A scissor pushes a forklift's forks forward. It has a pair of crossed arms on each side, and this pin joins all four where they cross. It should also keep the arms from leaning sideways.

From the truck's centre plane, in mm, each side has an inner arm from 120 to 145, a 5 washer, and an outer arm from 150 to 175. All arms carry composite bushes of 40 bore, 25 long. Welding may shift the outer faces by 2 either way, and packing rings of 0 to 4 take that up; nominally the stack ends at 177. The next part outboard is at 205. It carries upright bars that reach in to 182, and the assembled scissor is slid in from below, past these bars; in place, the pin lies above them.

At full reach with the rated load, the two arms of a side push on the pin in opposite directions with about 28 kN each. The arms swing some 94° against each other every cycle. Sixty trucks a year, one pin each.

Two short pins would each have to resist a twisting couple of 28 kN × 30 mm = 840 N m through one pair of arms, and the arms would cock. A single pin right across lets the couples of the two sides balance each other through its middle.

The bushes set the diameter at 40 mm. There 840 N m gives 134 MPa in bending, and the bushes see 28,000 / (40 × 25) = 28 MPa. I use 42CrMo4, turned, hardened and ground to 39.95 mm, because the bushes need a hard, smooth surface to swing on.

The pin is 367 mm long. Near each end is a groove for a standard circlip, 37.5 mm at the root and 1.85 mm wide, starting 0.5 mm outside the packed stack. The ends stand 6.5 mm beyond the stack, at 183.5 mm, well inside the next part. That leaves 4.15 mm of pin outside each groove, where DIN 471 asks for at least 3.8 mm. Ends of 4.5 mm would leave only 2.15 mm. They would just pass between the next part's bars, which are 364 mm apart; the longer pin doesn't. So the scissor must go in opened by 100 mm of reach: that carries the pin 50 mm forward, and it passes 28 mm in front of the bars. Once the scissor is folded again, the pin lies 12 mm above them. Short 0.5 mm chamfers help the pin through the bushes.

The model, in build123d:

```python
"""Cross pin, along z. The packed stacks end at z = 0 and z = 354; the truck's centre plane is at z = 177."""

import math
from build123d import *

HEAVY_T = 25
RUN_FIT = 0.05  # comes off a pin or shaft that slides in
END_PLAY = 0.5
CIRCLIP = {  # DIN 471: groove, thickness, groove width, ring width, lug height, plier hole, gap
    25: (23.9, 1.2, 1.3, 3, 4.4, 2, 4.2), 30: (28.6, 1.5, 1.6, 3.5, 5, 2, 4.2), 40: (37.5, 1.75, 1.85, 4.4, 6, 2.5, 5.6), 65: (62, 2.5, 2.65, 6.3, 7.8, 3, 7.5)}
KEY_PLATE = (50, 24, 6)
KEY_SLOT = 5
KEY_PLAY = 0.1
KEYED_END = 10
FLANGE_T = 20
WEB_T = 15
MAST_Y = 400
ROLLER_GAP = 40
RAIL_STEP = ROLLER_GAP + WEB_T
MIDDLE_Y = MAST_Y - FLANGE_T - ROLLER_GAP - WEB_T / 2
INNER_Y = MIDDLE_Y - RAIL_STEP
SHEAVE_PIN = 30
CARRIAGE_Y = INNER_Y - WEB_T / 2 - ROLLER_GAP
TRACK_GAP = 30
PIVOT_SHIM = 2
OUTER_ARM_Y = CARRIAGE_Y - HEAVY_T - TRACK_GAP - HEAVY_T / 2
PIVOT_D = 40
PIN_D = 25
SLEEVE_D = 65
SLEEVE_END = 58


def profile(corners):
    """A face through corners (u, v) or (u, v, radius)."""
    points = [Vector(*c[:2]) for c in corners]
    ends, edges = [], []
    for k, corner in enumerate(corners):
        p, r = points[k], corner[2] if len(corner) > 2 else 0
        a, b = (points[k - 1] - p).normalized(), (points[(k + 1) % len(points)] - p).normalized()
        half = math.radians(a.get_angle(b)) / 2
        back = r / math.tan(half)
        ends.append((p + a * back, p + (a + b).normalized() * (r / math.sin(half) - r) if r else None, p + b * back))
    for (start, middle, end), after in zip(ends, ends[1:] + ends[:1]):
        if middle is not None:
            edges.append(Edge.make_three_point_arc(start, middle, end))
        if (after[0] - end).length > 1e-6:
            edges.append(Edge.make_line(end, after[0]))
    return Face(Wire(edges))


def block(x0, x1, y0, y1, z0, z1, r=0, mode=Mode.ADD):
    add(Solid.extrude(Pos(0, 0, z0) * profile([(x0, y0, r), (x1, y0, r), (x1, y1, r), (x0, y1, r)]), (0, 0, z1 - z0)), mode=mode)


def lathe(corners, mode=Mode.ADD):
    """Revolves corners (radius, z) about z."""
    add(Solid.revolve(Plane.XZ * profile(corners), 360, Axis.Z), mode=mode)


def groove_width(d):
    return CIRCLIP[d][2]


def pin_end(d, kind="clip"):
    """How far a pin stands beyond the face that holds it."""
    return {"clip": {PIN_D: 3.5, SHEAVE_PIN: 5, PIVOT_D: 6.5, SLEEVE_D: SLEEVE_END}[d], "key": KEYED_END, "flush": 0}[kind]


SHAFT_Y = OUTER_ARM_Y + HEAVY_T / 2 + PIVOT_SHIM
d = PIVOT_D
grip = 2 * SHAFT_Y
low = "clip"
high = "clip"

r, root, slot, lead = (d - RUN_FIT) / 2, CIRCLIP[d][0] / 2, groove_width(d), 0.5

def tip(kind):
    groove, end = [(r, END_PLAY), (root, END_PLAY), (root, END_PLAY + slot), (r, END_PLAY + slot)], pin_end(d, kind)
    return groove * (kind == "clip") + [(r, end - lead), (r - lead, end), (0, end)]

with BuildPart() as turned_pin:
    lathe([(a, -b) for a, b in reversed(tip(low))] + [(a, grip + b) for a, b in tip(high)])
    for kind, z in ((low, -KEY_PLATE[2]), (high, grip)):
        if kind == "key":
            block(-d, d, -d, KEY_SLOT - d / 2, z - KEY_PLAY, z + KEY_PLATE[2] + KEY_PLAY, mode=Mode.SUBTRACT)

result = turned_pin.part
```
